- Job: anchor and seal the three motor leads where they leave a conveyor roller through its hollow steel shaft.
- Shaft bore: 6 mm, 41.5 mm long from the outer tip to the inner end, where it opens into a chamber. The leads must stay free to turn the corner in that chamber.
- A rubber grommet fills the first 6 mm from the tip.
- Leads: PVC insulated, 1.55 mm outside, running side by side as one close bundle on the axis.
- Load: a 30 N tug on any one lead during wiring must not reach the motor.
- Surroundings: -10 to 40 °C outside, warmer near the motor; dust and splashes (IP54).
- Access is from the shaft's tip only, after the motor is closed.
- Needed: 20,000 a year.

With access only from the tip and three soft leads in the way, a part made beforehand would have to be threaded and would still leak. I meter epoxy paste into the upright shaft instead, where it takes the shape of the bore.

The plug starts behind the grommet, 6 mm from the tip, and is 22 mm long. That leaves 13.5 mm of open bore behind it, so the leads can still bend into the chamber. The grommet goes in while the resin is wet and is bonded too.

Each lead shows its whole circumference of 4.9 mm to the resin over the outer half of the plug. Over the inner half I count only 3 mm of it, as the paste may not get between the leads where they draw together. That makes 87 mm², so a 30 N tug makes about 0.35 MPa of shear. PVC bonds poorly to epoxy, so this needs a pull test. In one close bundle, the leads would keep the resin out of the thin gap at its centre. That gap, about 0.5 mm² in section, would run the whole length of the plug and on through the grommet, and the plug wouldn't seal. So each lead has its own hole in the plug. The holes start on a 3 mm circle and draw together toward the inner end, where the leads' sleeve holds them close. I ask the grommet's designer for three separate 1.55 mm holes, centred on the same circle, in place of one lobed hole. The brief's one close bundle then ends at the sleeve, and I ask the designer of the leads to let them part there. The grommet spreads the leads, with 1 mm between them and 0.7 mm to the bore at its end of the plug, and still over 0.5 mm between them halfway along. The paste must be pushed in between them as well as around them. Sealing must be tested as well.

CAD program (build123d, mm):

```python
"""Potting. Epoxy in the cable shaft, to anchor and seal the leads; the grommet is bedded in it while it is wet.

z = 0 is the plug's end at the grommet, 6 mm inside the shaft's outer tip; z points inward, to the motor.
"""

from math import sqrt
from build123d import *

LEAD_BORE = 6
LEAD_D = 1.55
LEAD_CIRCLE = 3  # through the leads' centres at the grommet, which spreads them
POTTING_L = 22
PHASES = 3
FLOAT = 0.1


def leads():
    """The three leads, spread at the grommet and drawn together toward their sleeve."""
    r = (LEAD_D + FLOAT) / sqrt(3)
    with BuildSketch() as section:
        with Locations((LEAD_CIRCLE / 2, 0)):
            Circle(LEAD_D / 2)
    lead = Solid.extrude(section.face(), (r - LEAD_CIRCLE / 2, 0, POTTING_L))
    return [Rot(0, 0, 360 / PHASES * n) * lead for n in range(PHASES)]


with BuildPart() as potting:
    with BuildSketch():
        Circle(LEAD_BORE / 2)
    extrude(amount=POTTING_L)
    add(leads(), mode=Mode.SUBTRACT)

result = potting.part
```
